A robotic mower carries its battery in a bay that opens downward through the chassis floor. This part closes the bay and carries the pack. Datum: the middle of the opening, on the floor's underside; x across, y aft, z up.

- Opening: 123.3 x 47.3 mm.
- Pack: 120 x 44 x 72 mm, 0.66 kg. Its underside must stand at z = 3. A foam pad above presses it down lightly.
- Floor bosses cored for 3.5 mm thread-forming screws: (±72, 0), (±34, -32.5) and (±34, 32.5).
- Seal: a sponge frame 3 mm thick, 132.6 x 56.6 mm outside, to be squeezed by a third against the floor.
- Lugs under the floor take the room beyond x = ±80.
- Hosing from below, wet grass, IP55.
- The owner's dealer opens it to change the pack.
- 20,000 a year.

The seal decides the shape: it needs an even 2 mm gap all round. Six pads, 7 mm across at their tips, stand 2 mm proud at the screws and touch the floor, so the gap doesn't depend on how hard someone tightens.

I mould it in ASA, which shrinks little and so keeps a 158 x 75 mm plate flat, and which stands weather. The plate is 3 mm thick, and its edge stays at least 1 mm clear of the lugs.

A low frame rises into the opening with about 0.8 mm of play and centres the hatch while the screws are started. Its top and three cross ribs end at z = 3, so the pack rests on them and its 6.5 N goes into the plate at several places. Frame and ribs stand along the mould's draw, and the screw holes go straight through, so a two-plate mould is enough.

CAD program (FreeCAD, mm):

```python
"""Battery hatch. The brief's datum lies at (0, -57.5, 88) here; the axes run the same way."""

import math
import FreeCAD as App
import Part
from FreeCAD import Vector

UP = Vector(0, 0, 1)
DOWN = Vector(0, 0, -1)
DRAFT = 0.7
CLEAR = 4.0
FLOOR_Z = 88
PACK, PACK_Y, PACK_PLAY = (120, 44, 72), -57.5, 0.3  # twelve 18650 cells, 6S2P
BAY = (PACK[0] / 2 + PACK_PLAY, PACK_Y - PACK[1] / 2 - PACK_PLAY, PACK_Y + PACK[1] / 2 + PACK_PLAY)  # half width, y from and to
HATCH, HATCH_SCREWS = (79, -95, -20), [(72, PACK_Y), (34, -90), (34, -25)]


def slab(x, y0, y1, z, r):
    """A rounded rectangle, x to each side of the middle."""
    points = [Vector(x, y0, z), Vector(x, y1, z), Vector(-x, y1, z), Vector(-x, y0, z)]
    if not r:
        return Part.makePolygon(points + points[:1])
    corners = []
    for j, p in enumerate(points):
        a, b = [p + (q - p) * (r / (q - p).Length) for q in (points[j - 1], points[(j + 1) % 4])]
        corners.append((a, p, b))
    edges = []
    for (a, p, b), (c, _, _) in zip(corners, corners[1:] + corners[:1]):
        curve = Part.BezierCurve()
        curve.setPoles([a, p, b])
        edges += [curve.toShape(), Part.LineSegment(b, c).toShape()]
    return Part.Wire(edges)


def flared(x, y0, y1, z, r, height, angle=1.0):
    """A rounded rectangle drawn along z, widening by its draft."""
    by = abs(height) * math.tan(math.radians(angle))
    end = slab(x + by, y0 - by, y1 + by, z + height, r and r + by)
    return Part.makeLoft([slab(x, y0, y1, z, r), end], True, True)


def sides(spots):
    return [(s * x, y) for x, y in spots for s in (1, -1)]


def peg(at, way, d, length, draft=DRAFT):
    """A round boss, d across at its free end `at`, that widens along way."""
    return Part.makeCone(d / 2, d / 2 + length * math.tan(math.radians(draft)), length, at, way)


def rib(x, y0, y1, z0, z1, thick=2.0):
    """A rib along y at x, with its root at z0."""
    return flared(thick / 2, y0, y1, z0, 0, z1 - z0, -0.55).translated(Vector(x, 0, 0))


SEAL_GAP = 2  # between hatch and floor, for a gasket of closed-cell sponge, 3 thick

x, y0, y1 = HATCH
face = FLOOR_Z - SEAL_GAP
hatch = flared(x, y0, y1, face, 9, -3, -5)
pegs = [peg(Vector(x, y, FLOOR_Z), DOWN, 7, SEAL_GAP + 0.5) for x, y in sides(HATCH_SCREWS)]

x, y0, y1 = BAY[0] + 0.6, BAY[1] - 0.6, BAY[2] + 0.6
cradle = flared(x, y0, y1, face - 1, 4, FLOOR_Z + 3 - face + 1, -1)
cradle = cradle.cut(flared(x - 2.2, y0 + 2.2, y1 - 2.2, face, 4 - 2.2, 8))
ribs = [rib(x, BAY[1], BAY[2], face - 1, FLOOR_Z + 3) for x in (-36, 0, 36)]

hatch = hatch.multiFuse(pegs + [cradle] + ribs).removeSplitter()
for x, y in sides(HATCH_SCREWS):
    hatch = hatch.cut(Part.makeCylinder(CLEAR / 2, 7, Vector(x, y, face - 4), UP))

result = hatch
Part.show(result)
```
